Keep the heat of a sealing jaw out of the steel above it. The jaw, 206 x 24 mm, runs at up to 220 °C and hangs 9 mm below a holder that is 36 mm wide and should stay near 60 °C. Insulation fills this gap at two places only, 58 mm to each side of the middle.

At each place two 5 mm screw shoulders pass through, 7.5 mm in front of and behind the jaw's centre line. They shift up to 0.3 mm along the jaw as it heats. Each pair of screws clamps with 280 N, and sealing adds 853 / 2 = 427 N, so a place carries 707 N. The sealing force acts 7 mm in front of the jaw's centre line.

Another gap in the machine, 15 mm high, is to be filled from the same board. We build 300 machines a year.

The insulation has to carry load at 220 °C without creeping, which rules out ordinary plastics. Rigid mica board does both jobs.

Each piece is 3 mm thick: three fill the 9 mm gap and five the 15 mm one. Our laser also cuts this thickness more cleanly than thick board. The board is sanded to thickness first, because errors add up in a stack.

At 20 mm long, two pads touch under a fifth of the jaw. Less the holes, that is 2 x 423 mm². With about 0.3 W/mK, roughly 0.3 x 0.000847 x 140 / 0.009 = 4 W passes at 200 °C. Pads along the full length would pass over five times as much. The pressure stays low: 707 / 423 = 1.7 MPa on average. The sealing force acts 7 mm off centre, and the face that touches has a second moment of area of about 19,700 mm⁴. This adds 427 x 7 x 12 / 19,700 = 1.8 MPa at the jaw's front edge, which makes 3.5 MPa there and leaves about nothing at the rear edge. Rigid mica board bears that easily.

The board is 30 mm wide, so it supports the jaw's full 24 mm. Two 6 mm holes leave the shoulders 0.5 mm all round, enough for their 0.3 mm of movement.

The part in CadQuery (millimetres):

```python
"""Upper insulator."""

import cadquery as cq

SIDES = (-1, 1)
MICA_T = 3
UPPER_MICA_L, UPPER_MICA_W = 20, 30  # two pads with air between, to keep the jaw's heat out of the steel above
JAW_SCREW_Y = 7.5
GROWTH_HOLE = 6
length = UPPER_MICA_L
width = UPPER_MICA_W
spots = [(0, s * JAW_SCREW_Y) for s in SIDES]

result = (
    cq.Workplane("XY")
    .rect(length, width)
    .pushPoints(spots)
    .circle(GROWTH_HOLE / 2)
    .extrude(MICA_T)
)
```
